We need the rear end piece of a 24 kg pool-floor robot. It takes knocks, closes the skin and is the rear lifting handle: 400 N upward, wet hands.

Datum: x aft from midway between the axles, y from the middle plane, z from the floor.
- Two chassis posts, 10.8 across, end at x = 246, y = ±150, z = 229; they take 4.8 tapping screws.
- Two deck tabs face aft at x = 235.5 and reach up to z = 279, with M5 bolts at y = ±59, z = 270.
- A split cable grommet for a 26 hole in a 4.5 wall sits at y = 35, z = 270.
- The side covers end at x = 249.4 to 253.4 below z = 260, and at x = 268.4 above z = 270. Between y = ±84.6 their top is open forward to x = 221.4. This includes a seam of 0.6 all round. Their skin is 275 out and 331 high.
- The chassis fills the space up to x = 253 below z = 217.

It meets chlorine, sun and pool edges. 3,000 a year.

The piece must be skin, buffer and handle at once, so it is one injection moulding in black, UV-stabilised PP, which bends under a knock instead of cracking; plain PP would turn brittle in the sun. The shell is 3 mm thick.

- **Grip:** a slot about 130 long opens through the top into a recess from behind. Fingers close round the bar between them. The slot's mouth is bevelled, and five grooves cross the bar. The bar's lower edges, where the fingers pull, have a radius of 1.5 over the 110 between the slot's corners; left sharp, they would cut into wet fingers at 400 N. The rear one is in the mould. The front one can't be: there the slot's core, drawn upward, meets the recess's, drawn aft, and a radius would lock both. It is cut on every piece after moulding.
- **Stiffness:** a web beyond each end of the slot and a rib along the bar brace the handle from inside. Two more webs join underside, skin and top across the bar, 19 each side of the middle. Without them, the bar's underside would hang on the 3 mm rear skin alone: 400 N on four fingers, 85 wide and 11.5 in front of the skin, would bend it with 4,600 N mm, or 36 MPa, and PP yields at about 30. With them the underside, 21 deep and 4 thick, spans 38 from web to web. Its share of 180 N bends it with 850 N mm, or 15 MPa, even without the skin's help.
- **Load path:** the recess has a 4.5 mm back wall that lies on the deck tabs. At 400 N the two M5 bolts carry 200 N each in shear. The bar also pulls about 50 aft of the tabs, so 20 N m tip the bumper about the tabs' top edge. The post screws, 50 below that edge, hold this with 200 N each; without them the bolts, only 9 below it, would be pulled with 1.1 kN each. So all four must be in before anyone lifts.
- **Access:** bolts and grommet sit in the recess, and the post screws in two deep wells, so the bumper is unscrewed from outside.

Each flank also has a pad raised by 1.4. The handle is to be load-tested.

The part in CadQuery (millimetres):

```python
"""Rear bumper."""

import math
import cadquery as cq

DRAFT = 1.0
DEEP_DRAFT = 0.6
SKIN = 3.0
WALL = 4.0
FLOOR_PLANE, SIDE_PLANE, END_PLANE = "XY", "XZ", "YZ"
SIDES = (-1, 1)
REAR_SEAM = [(250, 150, 0), (360, 150, 0), (360, 360, 0), (269, 360, 0), (269, 270, 0), (254, 260, 16)]
WELL_D = 11
REAR_SECTION = [(275, 150, 0), (275.5, 272, 200), (266, 325, 38), (60, 331, 900)]
REAR_ROLL = [(218, 3.4), (269, 0), (286, -1.2), (292, -3.6), (296, -8), (297, -13)]
REAR_SIDE = [(200, 140, 0), (292, 253, 50), (303, 300, 0), (303, 380, 0), (200, 380, 0)]
REAR_SIDE_ROLL = [(250, 0), (264, -2), (272, -6), (280, -15)]
REAR_PAD = [(248, 229, 0), (256, 229, 2), (280, 256, 6), (282, 271, 2), (248, 271, 0)]
REAR_PAD_HEIGHT = 1.4
PATCH_FRONT = 222
PATCH_HALF, PATCH_CORNER = 84, 6
SLOT_X = (238, 276)
SLOT_HALF, SLOT_TOP, SLOT_TILT, SLOT_RIM = 66, 332, 4, 5
REAR_BAR_RIB = (SLOT_HALF + 3, 316)
REAR_BAR_WEB = 19  # two more webs stand so far out, and carry the flange that the fingers lift by
BAR_EDGE = 1.5  # the radius of the bar's lower edges
GRIP_GROOVES, GRIP_GROOVE_PITCH = 5, 20
RECESS_HALF, RECESS_BACK = [(70, 252, 6), (68, 288, 6)], 240
RECESS_WALL, INLET_AT, GROMMET_D = 4.5, (35, 270), 26  # the cable's plug passes through the grommet's hole
REAR_POSTS = [(side * 150, 229) for side in SIDES]
REAR_POST_END = 246
REAR_BOLT_OUT = 59
REAR_BOLT_Z = 270
LONG_CLEAR = 5.4


def slope(degrees):
    return math.tan(math.radians(degrees))


def outline(corners, plane, height, grow=0.0):
    """A closed wire through corners (u, v, radius) that run counter-clockwise, moved outward by grow."""
    spots, runs = [cq.Vector(u, v) for u, v, _ in corners], []
    for k, spot in enumerate(spots):
        a, b = (spot - spots[k - 1]).normalized(), (spots[(k + 1) % len(spots)] - spot).normalized()
        turn = math.atan2(a.cross(b).z, a.dot(b))
        mitre = cq.Vector(a.y + b.y, -a.x - b.x).normalized()
        spot = spot + mitre * (grow / math.cos(turn / 2))
        radius = max(corners[k][2] + math.copysign(1, turn) * grow, 0.4) if corners[k][2] else 0
        back = radius * abs(math.tan(turn / 2))
        runs.append((spot - a * back, spot - mitre * math.copysign(radius / math.cos(turn / 2) - radius, turn), spot + b * back))
    sketch = cq.Workplane(plane).workplane(offset=height).moveTo(runs[-1][2].x, runs[-1][2].y)
    for (_, _, radius), (start, middle, end) in zip(corners, runs):
        sketch = sketch.lineTo(start.x, start.y)
        if radius:
            sketch = sketch.threePointArc((middle.x, middle.y), (end.x, end.y))
    return sketch.close()


def oblong(u0, u1, v0, v1, radius=0):
    u0, u1, v0, v1 = *sorted((u0, u1)), *sorted((v0, v1))
    return [(u0, v0, radius), (u1, v0, radius), (u1, v1, radius), (u0, v1, radius)]


def front(half):
    """The corners of one side as seen from an end, and their mirror image."""
    return half + [(-u, v, r) for u, v, r in half[::-1] if u]


def stack(corners, levels, plane=FLOOR_PLANE, grow=0.0):
    """The outline lofted through levels (height, growth)."""
    return cq.Solid.makeLoft([outline(corners, plane, height, grow + more).val() for height, more in levels], True)


def slab(corners, start, end, plane=FLOOR_PLANE, grow=0.0, draft=0.0):
    """The outline extruded from start to end; it narrows by draft on the way."""
    if draft:
        return stack(corners, [(start, 0), (end, -slope(draft) * abs(end - start))], plane, grow)
    return outline(corners, plane, start, grow).extrude(end - start).val()


def peg(d, start, end, draft=0.0, at=(0, 0)):
    """A round pin along x, d across at its end and wider by draft toward its start."""
    foot, way = cq.Vector(start, *at), cq.Vector(math.copysign(1, end - start), 0, 0)
    length = abs(end - start)
    if draft:
        return cq.Solid.makeCone(d / 2 + length * slope(draft), d / 2, length, foot, way)
    return cq.Solid.makeCylinder(d / 2, length, foot, way)


def group(solids):
    """Several solids on one workplane, to be cut together."""
    return cq.Workplane().newObject(solids)


def patch():
    return slab(oblong(PATCH_FRONT, 330, -PATCH_HALF, PATCH_HALF, PATCH_CORNER), 315, 350)


def bar_webs(out, low, high, root, tip):
    """Inside a bumper, a pair of webs across its handle's bar"""
    return [slab(oblong(side * out, side * (out + 3.4), low, high), root, tip, END_PLANE, draft=DEEP_DRAFT) for side in SIDES]


def bar_rib(half, z, root, tip):
    """And a rib along it"""
    return slab(oblong(-half, half, z - 1.6, z + 1.6), root, tip, END_PLANE, draft=DEEP_DRAFT)


REAR_BOLTS = [(side * REAR_BOLT_OUT, REAR_BOLT_Z) for side in SIDES]


def rear_bumper_body(depth=0.0):
    """All that lies more than depth inside the rear bumper."""
    roll = [(x - depth * (x > 290), grow + depth * 0.25 * (x > 290)) for x, grow in REAR_ROLL]
    sides = [(-out, grow) for out, grow in REAR_SIDE_ROLL[::-1]] + REAR_SIDE_ROLL
    body = cq.Workplane(obj=stack(front(REAR_SECTION), roll, END_PLANE, -depth))
    return body.intersect(stack(REAR_SIDE, sides, SIDE_PLANE, -depth))


def recess(grow=0.0):
    return slab(front(RECESS_HALF), 305, RECESS_BACK - grow * RECESS_WALL / SKIN, END_PLANE, grow * WALL / SKIN, DRAFT)


def hand_slot():
    """With the bevel round its mouth."""
    middle, half = sum(SLOT_X) / 2, (SLOT_X[1] - SLOT_X[0]) / 2
    top = cq.Plane((middle, 0, SLOT_TOP), (1, 0, -slope(SLOT_TILT)), (slope(SLOT_TILT), 0, 1))
    bevel = stack(oblong(-half, half, -SLOT_HALF, SLOT_HALF, 10), [(-2, -1.2), (0.3, SLOT_RIM), (14, SLOT_RIM + 1)], top)
    return [slab(oblong(*SLOT_X, -SLOT_HALF, SLOT_HALF, 10), 345, RECESS_HALF[1][1] - 2, draft=3), bevel]


def grip_grooves():
    floor = [(SLOT_X[1] + 7, SLOT_TOP - 3.4, 0), (SLOT_X[1] + 20, SLOT_TOP - 6.4, 0), (SLOT_X[1] + 20, SLOT_TOP + 2, 0), (SLOT_X[1] + 7, SLOT_TOP + 2, 0)]
    middles = [(k - (GRIP_GROOVES - 1) / 2) * GRIP_GROOVE_PITCH for k in range(GRIP_GROOVES)]
    return [slab(floor, middle - 1, middle + 1, SIDE_PLANE) for middle in middles]


def bar_edges():
    """What the radius takes off the bar's lower edges, between the slot's corners. No core can form the front one: it is cut after moulding."""
    roof = lambda x: RECESS_HALF[1][1] - (305 - x) * slope(DRAFT)  # of the recess
    side = lambda z: SLOT_X[1] - (345 - z) * slope(3)  # the slot's rear one
    z0, x1 = roof(SLOT_X[1] - 3), REAR_ROLL[-1][0]
    x0, z1 = side(z0), roof(x1)
    front_edge = [(x0 - 3, z0 - 3, 0), (x0 + 3, z0 - 3, 0), (x0 + 3, roof(x0 + 3), 0), (x0, z0, BAR_EDGE), (side(z0 + 3), z0 + 3, 0), (x0 - 3, z0 + 3, 0)]
    rear_edge = [(x1 - 3, z1 - 3, 0), (x1 + 3, z1 - 3, 0), (x1 + 3, z1 + 3, 0), (x1, z1 + 3, 0), (x1, z1, BAR_EDGE), (x1 - 3, roof(x1 - 3), 0)]
    return [slab(edge, 11 - SLOT_HALF, SLOT_HALF - 11, SIDE_PLANE, -0.02) for edge in (front_edge, rear_edge)]


def rear_wells(grow=0.0):
    return [peg(WELL_D - 0.6 + 2 * grow, 290, REAR_POST_END + SKIN - grow, DRAFT, at) for at in REAR_POSTS]


def rear_gap():
    """Where the bumper's lower edge gives way to the chassis."""
    return slab(oblong(200, 253, 150, 217), -201, 201, SIDE_PLANE)


extent = (
    cq.Workplane(obj=slab(REAR_SEAM, -290, 290, SIDE_PLANE))
    .union(patch())
    .union(slab(oblong(230, 280, -200, 200), 200, 300))
)

room = (
    rear_bumper_body(SKIN)
    .cut(group([recess(SKIN), *rear_wells(SKIN), *bar_webs(SLOT_HALF + 1.5, RECESS_HALF[1][1] - 8, SLOT_TOP + 4, 298, RECESS_BACK - 2)]))
    .cut(group([bar_rib(*REAR_BAR_RIB, 298, SLOT_X[1] - 14), *bar_webs(REAR_BAR_WEB, RECESS_HALF[1][1], SLOT_TOP + 4, 298, SLOT_X[1] - 14)]))
)

bumper = rear_bumper_body()
for side in SIDES:
    bumper = bumper.union(rear_bumper_body(-REAR_PAD_HEIGHT).intersect(slab(REAR_PAD, side * 265, side * 290, SIDE_PLANE)))
bumper = (
    bumper.cut(room)
    .intersect(extent)
    .cut(rear_gap())
    .cut(group([recess(), *hand_slot(), *grip_grooves()]))
    .cut(group(bar_edges()))
    .cut(group(rear_wells() + [peg(LONG_CLEAR, REAR_POST_END - 1, REAR_POST_END + 4, 0, at) for at in REAR_POSTS]))
    .cut(group([peg(LONG_CLEAR, RECESS_BACK + 1, RECESS_BACK - RECESS_WALL - 1, DRAFT, at) for at in REAR_BOLTS]))
    .cut(peg(GROMMET_D, RECESS_BACK + 1, RECESS_BACK - RECESS_WALL - 1, DRAFT, INLET_AT))
)

result = bumper
```
